This cover closes the front of a spirit level's hollow aluminium beam at its right end. Datum in mm: x from mid-length, y from the centreline, z from the mid-plane.

- Web: z 15 within y ±19.5, falling to z 12 at y ±28.8, where the flange starts. The beam ends at x 287.5.
- Next cover: ends on x = 149.9 − 0.577y, turning back below y −19.5.
- Bezel at x 200, to be trapped: rim radius 25.2, flats y ±22, top z 17.5; lip radius 26.2, flats y ±23, 1.2 thick, lying on the web.
- Web holes, 6.6 diameter: x 172 and 228, y ±15. The rear cover's 2.9 mm tapping screws come through on these axes to z 10.4.
- Web opening: y ±17.7, open at the beam's end. Its inner edge lies on x = 256.3 − 0.577y and turns back above y 10.7; corners 3.5. Through it the 1.1 kg level hangs on a 3 mm nail.

The rear cover meets yours at z 0. We need 30,000 a year.

The plate must trap the bezel, take four screws and carry the hanging level, because the beam's end is open there. One ABS injection moulding does all three.

The skin is 2.5 mm thick and follows the web. Round the bezel it rises to a full-height land, since the web falls away beyond y ±19.5. A 1.2 mm rebate holds the lip down.

Four 6.2 mm bosses pass through the web's holes and locate the plate. Each runs to the mid-plane, with a 2.4 mm pilot that stops 2.9 mm under the visible face, so no screw shows.

The hang slot has a sloping mouth and a lining that reaches the mid-plane. A notch for the nail, 3.1 mm across at its narrowest, sits on the centreline at the slot's outer end, with 1.8 mm of wall round it, so the level hangs straight. The inner edge is cut square and leaves 0.2 mm to the next cover.

The three corners on the lining's inner edge are rounded to 3 mm, which leaves 0.15 mm clear at the web opening's 3.5 mm rounds. Sharp corners would run 0.3 mm into those rounds, over the first 0.3 mm below the web's face, and the plate would not quite seat. Rounds of 3.5 mm would not fit side by side at the mid-plane, where two of the corners are only 4.0 mm apart.

The model, in CadQuery:

```python
"""Front right plate."""

from math import radians, tan
import cadquery as cq

LENGTH, HEIGHT, WIDTH = 610, 74, 36
CAP_L = 17.5
END, TOP, SIDE = LENGTH / 2 - CAP_L, HEIGHT / 2, WIDTH / 2
DRAFT = 0.6
GAP = 0.1
FIT = 0.15
SLANT = tan(radians(30))  # all slanted edges
NECK_Y, NECK_Z, CREASE_Y, WEB_Z = 28.8, 12, 19.5, 15
BEVEL = (WEB_Z - NECK_Z) / (NECK_Y - CREASE_Y)
SKIN, WALL, COVER_Y = 2.5, 1.8, 29.2
FACE_Z = WEB_Z + SKIN
COVER_RELIEF = 0.8
RIGHT_EDGE = 150
SLOT_Y, SLOT_KNEE, SLOT_EDGE, SLOT_CORNER = 17.3, 10.7, 256.8, 4
SLOT_FLARE, SLOT_END_FLARE, SLOT_THROAT_Z, NAIL_D = 5, 3.5, 12, 3.5
SLOT_END = END - 0.5
LINING_R = 3  # clears the 3.5 rounds in the web's opening
SEAT_Z = 14.6
BOSS_D = 6.2
PILOT_D = 2.4
PLATE_SCREWS = [(x, y) for x in (-28, 28) for y in (-15, 15)]  # from the bezel's centre; the screws come from the rear
PLUMB_X = 200
BEZEL_R = 25.2
FLAT = 3.2
SURROUND_R = 28
LIP_R = 26.2
LIP_T = 1.2


def both_ways(points):
    """A half outline and its mirror image in y."""
    return points + [(-y, z) for y, z in reversed(points)]


def web_z(y):
    return WEB_Z - BEVEL * max(abs(y) - CREASE_Y, 0)


def chevron(x, knee, y):
    """Where a slanted edge through x lies at the height y; it turns back at its knee."""
    return x - SLANT * (2 * knee - y if y / knee > 1 else y)


WEB = [(NECK_Y, NECK_Z), (CREASE_Y, WEB_Z)]
COVER_FACE = [(COVER_Y, web_z(COVER_Y) + SKIN), (CREASE_Y, FACE_Z)]
COVER_BACK = [
    (COVER_Y, COVER_FACE[0][1] - COVER_RELIEF),
    (NECK_Y - COVER_RELIEF, web_z(NECK_Y - COVER_RELIEF)),
    (CREASE_Y, WEB_Z),
]


def beam(points):
    return cq.Workplane("YZ").polyline(points).close().extrude(END, both=True)


def window(radius, z, height, taper=0):
    """A plumb window: round, with two flats."""
    plane = cq.Workplane("XY", origin=(PLUMB_X, 0, z))
    flats = plane.rect(2 * TOP, 2 * (radius - FLAT)).extrude(height, taper=taper)
    return plane.circle(radius).extrude(height, taper=taper).intersect(flats)


def hang_slot(z, inset=0):
    """The mouth of a hang slot."""
    x, corner = SLOT_END + inset * (1 - SLOT_END_FLARE / SLOT_FLARE), SLOT_CORNER
    points = [(x - corner, -SLOT_Y), (x, corner - SLOT_Y), (x, SLOT_Y - corner), (x - corner, SLOT_Y)]
    points += [(chevron(SLOT_EDGE, SLOT_KNEE, y), y) for y in (SLOT_Y, SLOT_KNEE, -SLOT_Y)]
    outline = cq.Wire.makePolygon([cq.Vector(px, py, z) for px, py in points], close=True)
    return outline.offset2D(-inset, "intersection")[0] if inset else outline


def rounded(outline):
    """A hang slot's outline with the three corners of its inner edge rounded."""
    face = cq.Face.makeFromWires(outline)
    corners = sorted(face.Vertices(), key=lambda v: v.X)[:3]
    return face.fillet2D(LINING_R, corners).outerWire()


def pins(points, diameter, z, height):
    """Round pins that start at z and narrow with the draft."""
    tip = diameter / 2 - abs(height) * tan(radians(DRAFT))
    pin = cq.Solid.makeCone(diameter / 2, tip, abs(height), cq.Vector(0, 0, z), cq.Vector(0, 0, height))
    return cq.Workplane("XY").pushPoints(points).eachpoint(lambda loc: pin.moved(loc))


# The sheet that lies on the web, cut off at a slanted edge
edge = [(chevron(RIGHT_EDGE + GAP, -CREASE_Y, y), y) for y in (-TOP, -CREASE_Y, CREASE_Y, TOP)]
outline = cq.Workplane("XY").polyline(edge + [(LENGTH / 2, TOP), (LENGTH / 2, -TOP)]).close().extrude(SIDE)
skin = beam(both_ways(COVER_BACK) + both_ways(COVER_FACE)[::-1]).intersect(outline)

# The outside of the hang slot's lining
nail = [(SLOT_END - SLOT_END_FLARE, 0)]
lining = cq.Workplane(
    obj=cq.Solid.makeLoft(
        [
            rounded(hang_slot(WEB_Z, -0.2)),
            rounded(hang_slot(SLOT_THROAT_Z - 0.6, SLOT_FLARE - 2)),
            rounded(hang_slot(0, SLOT_FLARE - 1.85)),
        ],
        True,
    )
).union(pins(nail, NAIL_D + 2 * WALL, WEB_Z, -WEB_Z))

surround = window(SURROUND_R + 1, NECK_Z, FACE_Z - NECK_Z, taper=10).cut(
    beam(both_ways([(NECK_Y, 0)] + WEB))
)

# A side plate without its screw bosses
slot = cq.Solid.makeLoft(
    [
        hang_slot(FACE_Z),
        hang_slot(SLOT_THROAT_Z, SLOT_FLARE),
        hang_slot(0, SLOT_FLARE + 0.15),
    ],
    True,
)
cover = (
    skin.union(lining)
    .union(surround)
    .cut(window(BEZEL_R + FIT, 0, FACE_Z))
    .cut(window(LIP_R + 2 * FIT, 0, WEB_Z + LIP_T))
    .cut(cq.Workplane(obj=slot))
    .cut(pins(nail, NAIL_D, FACE_Z, -FACE_Z))
)

places = [(PLUMB_X + x, y) for x, y in PLATE_SCREWS]

result = cover.union(pins(places, BOSS_D, WEB_Z, -WEB_Z)).cut(pins(places, PILOT_D, 0, SEAT_Z))
```
